The moving core of a breaker's short-circuit release must stay put at 512 A and pull in at 768 A through a coil of three turns; it starts against a 4.0 N spring and meets the latch after 0.55 mm, and spring and latch together need 6.4 N. It slides in a 5.4 mm plastic bore, and from that bore's closed end the yoke's leg lies at 1.8 to 3.3 mm, with a 7.2 mm hole round the plastic, the coil's middle at 10.7 mm and the fixed pole's face at 12.2 mm, with a stroke of 2.8 mm. Its front takes the spring, 2.1 mm inside and 2.8 mm outside, and the 1.8 mm shank of a plastic striker, which has a 0.2 mm chamfer and a gate stub on its end and must sit 4.0 mm deep; 300,000 a year are needed.

The front face decides at which current the release trips. A diameter of 5.2 mm less the striker's hole gives 19 mm², and leaves 0.1 mm all round in the bore. The flux crosses the 2.8 mm gap in front and 1.0 mm of air and plastic in the yoke's hole, which has 29 mm² there and so counts as 0.65 mm more. Across 3.45 mm, 512 A in three turns pull with 0.125 N per mm², or 2.4 N, and the 4.0 N spring holds the core. 768 A pull with 0.28 N per mm², or 5.3 N, and it starts. Where it meets the latch, 0.55 mm on, they pull with 0.40 N per mm², or 7.5 N, and 6.4 N are needed.

The length of 9.4 mm puts the gap in the coil's middle. At the end of the stroke the rear still lies 0.5 mm inside the yoke's leg, so the flux keeps its way in.

The hole is 1.74 mm wide and grips the 1.8 mm shank. It ends in a cone that meets the shank's chamfer at 4.0 mm, and a well 0.6 mm deeper takes the gate stub, which would otherwise hold the striker off its seat. The rim around the hole seats the spring.

C10C is a low-carbon steel that carries flux well and can be cold headed, hole included. It is zinc plated.

The model, in build123d:

```python
"""Armature."""

from build123d import *

BORE = 5.4
ARMATURE_D = BORE - 0.2
ARMATURE_L = 9.4
ARMATURE_HOLE = 1.74
STRIKER_D = 1.8
STRIKER_IN = 4
STRIKER_CHAMFER, GATE_WELL = 0.2, 0.6  # the striker seats on its chamfer, over a well that takes the stub of its gate


def rounded(points):
    """A face through the points; a third number rounds that corner."""
    face = Face(Wire.make_polygon([p[:2] for p in points]))
    for x, y, radius in (p for p in points if len(p) == 3):
        face = face.fillet_2d(radius, [face.vertices().sort_by_distance((x, y))[0]])
    return face if face.normal_at().Z > 0 else -face


def lathe(points):
    """Revolves a half section (radius, z) about z."""
    revolve(Plane.XZ * rounded(points), Axis.Z)


def armature_bore():
    hole, well, seat = ARMATURE_HOLE / 2, STRIKER_D / 2 - STRIKER_CHAMFER, ARMATURE_L - STRIKER_IN
    return [(hole, ARMATURE_L), (hole, seat + hole - well), (well, seat), (well, seat - GATE_WELL), (0, seat - GATE_WELL)]


r = ARMATURE_D / 2
with BuildPart() as armature:
    lathe([(0, 0), (r, 0, 0.3), (r, ARMATURE_L, 0.2), *armature_bore()])

result = armature.part
```
